A quadcopter's arms are carbon-epoxy tubes held between pairs of flat plates. This part joins tube to plates; each arm uses four.

1. Tube: 16 mm outside, delivered anywhere from 15.95 to 16.05, with a 1 mm wall that must not be crushed however hard a screw is tightened.
2. Plates: inner faces 20 mm apart, tube axis midway. Each has two 3.2 mm holes for M3, 11.5 mm either side of the axis.
3. The tube must neither slide nor turn. At three of an arm's four places it has a 2 mm hole through one wall, at mid-height, facing one of the bolts.
4. Load: 10.3 N of thrust 130 mm outboard of the outer of two such parts 30 mm apart, so 55 N on that one. A hard landing also presses the plates together beside one bolt, with up to 230 N.
5. Sixteen a year, all alike.

Gripping a thin tube without crushing it is the real task; the loads are little for any metal. The part is a slit collar, 29 x 20 x 5 mm, milled from aluminium 6061-T6, which keeps its grip where a plastic would creep.

The bore is 16.05 mm; the open slit lets it give a little for the largest tube, and a 0.3 mm chamfer leads it in. One bolt crosses a 0.4 mm slit. Once shut, the bore measures 16.05 - 0.4/π = 15.92 mm. That grips the thinnest tube, and squeezes a nominal one by 0.5 % and the largest by 0.8 %, whatever the torque.

Opposite the slit a 2 mm cross hole takes a pin into the tube's wall. It runs through the other bolt's hole, so the pin goes in first and the bolt then keeps it there. The 20 mm height fills the gap between the plates, and the 5 mm thickness leaves 0.9 mm beside each bolt hole.

The model, in CadQuery:

```python
"""Tube clamp. A slit collar; the tube lies along x through the origin. The pin's hole is opposite the slit, and the bolt there keeps the pin in."""

import cadquery as cq

M3_CLEAR = 3.2
CLAMP_W, CLAMP_T, CLAMP_H, CLAMP_LEAD = 29, 5, 20, 0.3
CLAMP_BORE, CLAMP_SLIT = 16.05, 0.4
PIN_D = 2
BOLT_PITCH = 23

slit = cq.Workplane("XY").box(CLAMP_T, CLAMP_W, CLAMP_SLIT, centered=(True, False, True))
pin = cq.Workplane("XZ").circle(PIN_D / 2).extrude(CLAMP_W)

clamp = (
    cq.Workplane("XY")
    .box(CLAMP_T, CLAMP_W, CLAMP_H)
    .faces(">X")
    .workplane(origin=(0, 0, 0))
    .hole(CLAMP_BORE)
    .edges("%CIRCLE")
    .chamfer(CLAMP_LEAD)
    .cut(slit)
    .faces(">Z")
    .workplane(origin=(0, 0, 0))
    .rarray(1, BOLT_PITCH, 1, 2)
    .hole(M3_CLEAR)
    .cut(pin)
)

result = clamp
```
